We need the right-hand corner post for an open electronics cage on a robot, two a year, for the front and the rear corner.

Origin: the post's front outer corner on the deck; x inward, y back, z up. The deck has M5 threads at x = 22, y = 21.5 and 34.5. Shelves bolt between the posts at x = 24, z = 123 and 243, and end at x = 10. Two boxes bolt to the front post at x = 24, z = 163, 203, 283 and 323. The lid's rim bolts on outside with M5 at x = 24, z = 363 (front post only) and at y = 19, z = 383; nobody can hold a nut behind those. The lid's underside is at z = 397.

Beside the rear post a battery slides out, its flank at x = 66, and fingers must pass between.

The cage and contents weigh 10 kg over four posts. Allow stops at 2 m/s² in any direction, acting at z = 240.

Everything bolts to two faces at right angles, so the post is an angle folded from 3 mm 5052 sheet, laser-cut with all its holes.

The front flange is 40 mm wide. That carries the hole line at 24 mm and leaves 26 mm beside the battery for fingers. All the given heights on it fall on a 40 mm pitch, so I cut the whole row of nine, and nine more in the side, which gives spare places for later units. The top hole in each face is 6.4 mm, for a pressed-in M5 nut.

The side web tapers from 62 mm deep near the foot to 32 mm at the top, following the bending. It is 3 mm thick and so stays clear of the shelf ends.

A lug 28 mm wide folds inward onto the deck. In a sideways stop one post's 2.5 kg gives 5 N at 240 mm, or 1.2 N m. On the lug's 42 mm³ that is 29 MPa.

The part in CadQuery (millimetres):

```python
"""Right upright."""

import math
import cadquery as cq

CLEAR = {2.5: 2.9, 3: 3.4, 4: 4.5, 5: 5.5, 6: 6.6}
CLINCH = {4: (5.4, 7.9), 5: (6.4, 8.7)}  # self-clinching nuts: hole, body

CAGE_T = 3
CAGE_R = 4
UPRIGHT_FLANGE, UPRIGHT_FOOT, UPRIGHT_HEAD, UPRIGHT_H, UPRIGHT_LUG = 40, 62, 32, 392, 28
CAGE_PITCH, FLANGE_HOLE_X, SIDE_HOLE_Y = 40, 24, 19
FLANGE_HOLES = [43 + k * CAGE_PITCH for k in range(9)]
SIDE_HOLES = [63 + k * CAGE_PITCH for k in range(9)]
upright_screws = [(22, y) for y in (21.5, 34.5)]

BEND = CAGE_T + CAGE_R


def fold(workplane, reach, width):
    """An edge flange on sheet metal, with its bend: the section is drawn on the workplane and extruded by width."""
    outer = BEND - BEND * math.sqrt(0.5)
    inner = BEND - CAGE_R * math.sqrt(0.5)
    return (
        workplane.moveTo(0, BEND)
        .threePointArc((outer, outer), (BEND, 0))
        .lineTo(reach, 0)
        .lineTo(reach, CAGE_T)
        .lineTo(BEND, CAGE_T)
        .threePointArc((inner, inner), (CAGE_T, BEND))
        .close()
        .extrude(width)
    )


def make_right_upright():
    t, low, foot = CAGE_T, 14, UPRIGHT_LUG
    web = (
        cq.Workplane("YZ")
        .polyline([(BEND, low), (low, low), (low, BEND), (UPRIGHT_FOOT, BEND), (UPRIGHT_FOOT, 25), (UPRIGHT_HEAD, UPRIGHT_H), (BEND, UPRIGHT_H)])
        .close()
        .extrude(t)
        .edges(cq.selectors.NearestToPointSelector((t / 2, UPRIGHT_HEAD, UPRIGHT_H)))
        .fillet(3)
    )
    flange = (
        fold(cq.Workplane("XY", origin=(0, 0, low)), UPRIGHT_FLANGE, UPRIGHT_H - low)
        .faces(">X").edges("|Y").fillet(3)
    )
    lug = (
        fold(cq.Workplane("XZ", origin=(0, low, 0)), BEND + 24, -foot)
        .faces(">X").edges("|Z").fillet(3)
    )
    body = web.union(flange).union(lug)

    front = [(FLANGE_HOLE_X, z) for z in FLANGE_HOLES]
    side = [(SIDE_HOLE_Y, z) for z in SIDE_HOLES]
    return (
        body
        .cut(cq.Workplane("XZ").pushPoints(front[:-1]).circle(CLEAR[5] / 2).extrude(-t))
        .cut(cq.Workplane("YZ").pushPoints(side[:-1]).circle(CLEAR[5] / 2).extrude(t))
        .cut(cq.Workplane("XY").pushPoints(upright_screws).circle(CLEAR[5] / 2).extrude(t))
        .cut(cq.Workplane("XZ").pushPoints(front[-1:]).circle(CLINCH[5][0] / 2).extrude(-t))
        .cut(cq.Workplane("YZ").pushPoints(side[-1:]).circle(CLINCH[5][0] / 2).extrude(t))
    )


result = make_right_upright()
```
